A robot's turret may turn 186° each way before it must be stopped. A pin under it pushes this part along a rod until it meets a tube that crushes.

Heights are from the rod's axis.

- Rod: 40 mm, with a bought bush 44 mm across and 40 mm long between it and this part.
- A trough surrounds it: walls 73 mm apart, centred on the rod; floor 35.5 mm down.
- The turret's underside is 51 mm up. The pin, 40 mm across, reaches down to 27 mm up.
- The pin runs on a 300 mm radius and stands 31 mm past the trough's middle at the end of its turn.
- The crush tubes sit on the rod, 48 mm across with a 4 mm wall, and leave 184 mm between them.
- A crash brings 115 kN. The part must not turn on the rod.
- 60 a year.

Length comes first. At 186° the pin's centre is 31 mm past the middle and its radius adds 20, so the slider must have moved by 51 mm plus half its own length. The tubes allow 92 mm less half its length. That leaves about 40 mm.

The section is 70 x 80 mm. It stands 1.5 mm clear of both walls and the floor, so the trough keeps it from turning. The top is 46 mm up, which gives the pin 19 mm of face to push on and stays 5 mm below the turret.

A plain 40.2 mm bore runs greased on the rod, with at least 13.9 mm of steel round it. Even pushed at its top edge, 46 mm up, the slider jams only at a friction above 40 / (2 x 46) = 0.43, and greased steel has about 0.15. The pin pushes well above the rod, so a crash also tips the slider hard against the rod. I therefore use 42CrMo4, and want bore, rod and pin face inspected afterwards. It is sawn from bright flat bar, bored and blackened.

I leave out the bush that the brief gives. The tube's wall lies 20 to 24 mm from the axis and the bush would lie 20 to 22 mm, so nearly half the crash, about 55 kN, would land on the end of the bush, which only its press fit would hold. The bush could be driven out and the tube forced into the bore instead of crushing evenly. The bore's mouths are deburred but not chamfered, so steel meets all but the inner 0.1 mm of the tube's wall. I ask the lead engineer to strike the bush from the parts list.

The part in CadQuery (millimetres):

```python
"""Stop slider: the rod's axis is z, with z = 0 at the slider's mid-length, and y points up."""

import cadquery as cq

STOP_ROD_D = 40
SLIDER_LONG = 40
SLIDER_W = 70
SLIDER_H = 80
SLIDER_FOOT = 34

# The bore runs on the rod without a bush or chamfers, so that the crush tube's wall meets steel
slider = (
    cq.Workplane("XY")
    .box(SLIDER_W, SLIDER_H, SLIDER_LONG)
    .translate((0, SLIDER_H / 2 - SLIDER_FOOT, 0))
    .faces(">Z")
    .workplane(origin=(0, 0, 0))
    .hole(STOP_ROD_D + 0.2)
)

result = slider
```
